Four small wheels let a toddler push a 560 g toy robot across the floor. They are almost hidden in its boots, run dry and are never serviced. With 240,000 a year, the cost of each one counts.

Measured from the axle's centre:
- Axle: plain steel pin, 3 mm diameter, fixed; the wheel turns on it.
- Side walls: 11.7 mm apart at the narrowest.
- The wheel dips through an opening 18 mm long and 11.6 wide, 5.3 mm below the centre.
- The boot's sole is 8.5 mm below the centre and must clear the floor by at least 1 mm.
- At worst one wheel carries the whole toy, 5.5 N.

The sole's clearance asks for a radius of at least 9.5 mm, and the 18 mm opening allows about 10.4. A radius of 10 mm gives 1.5 mm under the sole and 0.5 mm at each end of the opening.

Polypropylene is cheap and runs on steel without grease. The load is slight: 5.5 N on a bore 3 mm wide and 11 long is under 0.2 MPa. The bore has 0.12 mm of clearance a side, so the wheel spins freely.

The section is a tread 10 mm wide, a 2.2 mm web and a hub. A solid wheel would take more plastic and cool slowly, which matters at this number. The hub is 11 mm long, 0.5 mm proud of the tread on each side, so only its small faces can rub on the side walls.

The mould parts round the middle of the tread, which is crowned by 0.12 mm so that both halves release and the parting line lies on the crown.

The part in CadQuery (millimetres):

```python
"""Wheel. Along z: tread, web and hub."""

import cadquery as cq

WHEEL_R = 10
WHEEL_W = 10
AXLE_D = 3

w, hub, bore = WHEEL_W / 2, WHEEL_W / 2 + 0.5, AXLE_D / 2 + 0.12
side = [
    (bore, hub - 0.3),
    (bore + 0.3, hub),
    (bore + 1.7, hub),
    (bore + 1.9, 1.1),
    (WHEEL_R - 2.3, 1.1),
    (WHEEL_R - 2.1, w),
    (WHEEL_R - 0.12, w),
]

wheel = (
    cq.Workplane("YZ")
    .polyline([*side, (WHEEL_R, 0), *((r, -z) for r, z in reversed(side))])
    .close()
    .revolve(360, (0, 0, 0), (0, 1, 0))
    # the two shoulders of the tread
    .edges(cq.selectors.RadiusNthSelector(-2))
    .fillet(1)
)

result = wheel
```
